- Keeps a track's road wheel in the middle of its fork, one at each end of the wheel.
- Fixed axle: 20 mm journals, 103.4 mm long overall; the fork's walls are drawn up against its ends.
- The wheel's hub is 84 mm wide, with a ball bearing flush in each end. Inner ring 20 x 28.6 mm; a rubber seal lies outside that.
- Each bearing needs 0.15 mm of endwise freedom.
- Side load on a 45 degree slope: about 160 N a wheel.
- Mud and water; 3,600 a year.

Fork wall and bearing stand (103.4 - 84) / 2 = 9.7 mm apart. Less the 0.15 mm of freedom, the spacer is 9.55 mm long. If it filled the gap, the least excess in length would load the balls endwise when the fork is tightened.

The outside is 25 mm. That stays 1.8 mm inside the edge of the inner ring, so the piece never rubs on the seal. The bore is 20.2 mm and slips over the journal by hand. The ring between them has 170 mm² of end face, and 160 N on it is only 1 MPa, so S235 is ample.

With so plain a shape, each one is bored and parted from tube and faced to length. The length is the only size that needs care. Zinc plating keeps it from rusting onto the axle.

The model, in CadQuery:

```python
"""Wheel spacer."""

import cadquery as cq

BEAM_W = 110
BEAM_T = 3
BEAM_IN = BEAM_W - 2 * BEAM_T
YOKE_T = 4
HUB_L = 84
WHEEL_BEARING = (20, 47, 14, 28.6)  # 6204: bore, outside, width, inner ring
AXLE_PLAY, YOKE_PLAY, WHEEL_FLOAT = 0.3, 0.5, 0.15  # each side: axle in its fork, yoke in the beam, bearing between shoulder and spacer
YOKE_W = BEAM_IN - 2 * YOKE_PLAY
SPACER_D = 25
AXLE_L = (BEAM_IN - 2 * AXLE_PLAY, YOKE_W - 2 * YOKE_T - 2 * AXLE_PLAY)  # the bolts draw the fork onto the axle's ends, and leave the bearings free
SPACER_L, SPACER_BORE = [(length - HUB_L) / 2 - WHEEL_FLOAT for length in AXLE_L], WHEEL_BEARING[0] + 0.2
outside = SPACER_D
bore = SPACER_BORE
length = SPACER_L[0]

result = cq.Workplane("XY").circle(outside / 2).circle(bore / 2).extrude(length)
```
